A long, thin shaft brings a motor's torque through a robot's forearm to its wrist. It turns inside a tube of 26 mm bore. Distances are in mm from its driven end.
- Gear wheel pressed on from 0 to 29.5: bore 16.8, with a keyway for a 5 × 5 × 20 key centred at 14.
- Two bearings, 17 × 26 × 5, at 482 and 912, which centre it in the tube. They slide on from the driven end and are then bonded.
- A splined steel sleeve, bored 17.04, is welded over the last 8, from 1,314 to 1,322.
- 26 N m peak, reversing, up to 2,860 rpm.
- 800 a year.

Bearings of 17 mm bore suit 17 mm bright bar, so no turning is needed. S355 welds readily to the sleeve. The bar is sawn to 1,322 mm, keyseated and ground.

It is ground to 16.96 mm over most of its length, so the bearings slide some 900 mm without force and the bonding compound has a gap to fill. The first 32 mm are 16.83 mm: 0.03 over the wheel's bore for the press fit, yet small enough for the bearings to pass.

The keyseat is the weakest place. Counting only the round core left beside it, 13.9 mm across, 26 N m gives about 49 MPa of shear. The free span from the wheel to the first bearing is about 450 mm, which whirls at some 10,000 rpm, far above the 2,860 it turns at.

The part in build123d (millimetres):

```python
"""J6 shaft, along z. Its driven end, from which the brief measures, is at z = 148."""

import math
from typing import NamedTuple
from build123d import *

PITCH = {3: 0.5, 4: 0.7, 5: 0.8, 6: 1, 8: 1.25, 10: 1.5, 12: 1.75, 16: 2, 20: 2.5, 24: 3}
LEAD = 0.6  # lead-in chamfer of seats and shaft ends
SLIP = 0.04  # a slip fit's play, off the shaft
HOME = Location()


class Seat(NamedTuple):
    """A milled face or recess. size: a diameter, or length, width and corner radius."""
    name: str
    place: Location
    size: object
    depth: float = 0
    fit: bool = False
    over: float = 12


class Groove(NamedTuple):
    """A circlip groove in a bore, from its place downward."""
    name: str
    place: Location
    d: float
    width: float
    bore: float


class BackFace(NamedTuple):
    """The ring behind a flange that its screw heads bear on."""
    name: str
    place: Location
    inner: float
    outer: float
    over: float


class Relief(NamedTuple):
    """A turned groove, outside or in the bore; d is the diameter of its floor."""
    d: float
    start: float
    end: float
    inside: bool = False


class Key(NamedTuple):
    """A DIN 6885 A key, and how deep it lies in its shaft."""
    width: int
    height: int
    length: int
    sunk: float


KEY_5 = Key(5, 5, 20, 3)


class Keyed(NamedTuple):
    """A key on the +x side of a shaft of diameter d, its middle at z."""
    key: Key
    d: float
    z: float

    @property
    def place(self):
        return Plane((self.d / 2 - self.key.sunk, 0, self.z), (0, 0, 1), (1, 0, 0)).location

    def way(self, start, end):
        return Keyway(self.key.width, self.d / 2 + self.key.height - self.key.sunk + 0.3, start, end)


class Keyway(NamedTuple):
    width: float
    to: float
    start: float
    end: float


class Spur(NamedTuple):
    module: float
    teeth: int
    start: float
    end: float

    @property
    def tip(self):
        return self.module * (self.teeth + 2)

    def run_out(self, start):
        """The neck that the hob runs into."""
        return Relief(self.module * (self.teeth - 2.5) - 0.2, start, self.start)


SPLINES = {"J4": Spur(1.25, 40, 1293, 1318), "J5": Spur(1, 28, 1535, 1555), "J6": Spur(0.6, 22, 1490, 1520)}
SLEEVE_NECK = 20
TUBES = {axis: (*size, SPLINES[axis].start - SLEEVE_NECK)  # outside, bore, start, end; honed cylinder tube, and bar for J6
         for axis, size in (("J4", (58, 47, 240)), ("J5", (35, 26, 182)), ("J6", (17, 0, 148)))}
TUBE_PLAY = {"J4": 0, "J5": SLIP, "J6": SLIP}  # ground off, for the steady bearings to slide along
TUBE_KEYS = {axis: Keyed(KEY_5, d, start + 14) for axis, (d, bore, start, end) in TUBES.items()}
TUBE_SEATS, SHRINK_FIT = {"J4": (57.8, 284), "J5": (34.8, 216), "J6": (16.8, 180)}, 0.03  # bore of the wheel, end of the seat


def outline(corners, plane=Plane.XY):
    """A face through corners (u, v), each rounded if it has a radius as its third size."""
    points, runs = [Vector(c[0], c[1]) for c in corners], []
    for k, (corner, p) in enumerate(zip(corners, points)):
        if len(corner) < 3:
            runs.append([p])
            continue
        a, b = (points[k - 1] - p).normalized(), (points[(k + 1) % len(points)] - p).normalized()
        half = math.radians(a.get_angle(b)) / 2
        back = corner[2] / math.tan(half)
        runs.append([p + a * back, p + (a + b).normalized() * corner[2] * (1 / math.sin(half) - 1), p + b * back])
    edges = []
    for run, following in zip(runs, runs[1:] + runs[:1]):
        edges += [Edge.make_three_point_arc(*run)] if len(run) == 3 else []
        edges.append(Edge.make_line(run[-1], following[0]))
    face = Face(Wire(edges))
    return plane * (face if face.normal_at().Z > 0 else -face)


def shape_of(size):
    """A circle, a slot or a rounded rectangle about the origin."""
    with BuildSketch() as sketch:
        if not isinstance(size, tuple):
            Circle(size / 2)
        elif size[1] == 2 * size[2]:
            SlotOverall(*size[:2])
        else:
            RectangleRounded(*size)
    return sketch.face()


def rod(d, start, end, place=HOME):
    return place * Solid.make_cylinder(d / 2, end - start, Plane.XY.offset(start))


def spun(corners, place=HOME):
    """A solid of revolution about z through corners (radius, z)."""
    return place * Solid.revolve(outline(corners, Plane.XZ), 360, Axis.Z)


def closed(side):
    return [(0, side[0][1]), *side, (0, side[-1][1])]


def drill_depth(holes):
    return holes.depth + 3 * PITCH[holes.d] if holes.kind == "tap" else holes.depth + 2 * (holes.kind == "ream")


def drill_size(holes):
    return round(holes.d - (PITCH[holes.d] if holes.kind == "tap" else 0.3 * (holes.kind == "ream")), 2)


def removed(cut):
    """The solids that a machined feature takes away."""
    if isinstance(cut, Groove):
        return [rod(cut.d, -cut.width, 0, cut.place)]
    if isinstance(cut, BackFace):
        return [spun([(cut.inner / 2, 0), (cut.outer / 2, 0), (cut.outer / 2, cut.over), (cut.inner / 2, cut.over)], cut.place)]
    if isinstance(cut, Seat) and cut.fit:
        r = cut.size / 2
        return [spun(closed([(r, -cut.depth), (r, -LEAD), (r + LEAD, 0)]), cut.place)]
    if isinstance(cut, Seat):
        return [cut.place * Pos(0, 0, -cut.depth) * Solid.extrude(shape_of(cut.size), (0, 0, cut.depth + cut.over))]
    r, core, deep = cut.d / 2, drill_size(cut) / 2, drill_depth(cut)
    point = 0 if cut.kind == "flat" else core / math.tan(math.radians(cut.point / 2))
    pilot = [(core, -deep), (core, -cut.depth)] if core < r else []
    hole = spun([(0, -deep - point), *pilot, (r, -cut.depth), (r, cut.over), (0, cut.over)])
    return [place * hole for place in cut.places]


def machine(*cuts):
    for cut in cuts:
        add(removed(cut), mode=Mode.SUBTRACT)


def keyseat(keyed):
    key = keyed.key
    return Seat("keyseat", keyed.place, (key.length, key.width, key.width / 2), over=key.sunk)


axis = "J6"

d, bore, start, end = TUBES[axis]
seat, seat_end = TUBE_SEATS[axis]
with BuildPart() as tube:
    extrude(Pos(0, 0, start) * shape_of(seat + SHRINK_FIT), seat_end - start)
    extrude(Pos(0, 0, seat_end) * shape_of(d - TUBE_PLAY[axis]), end - seat_end)
    if bore:
        extrude(Pos(0, 0, start) * shape_of(bore), end - start, mode=Mode.SUBTRACT)
    machine(keyseat(TUBE_KEYS[axis]))

result = tube.part
```
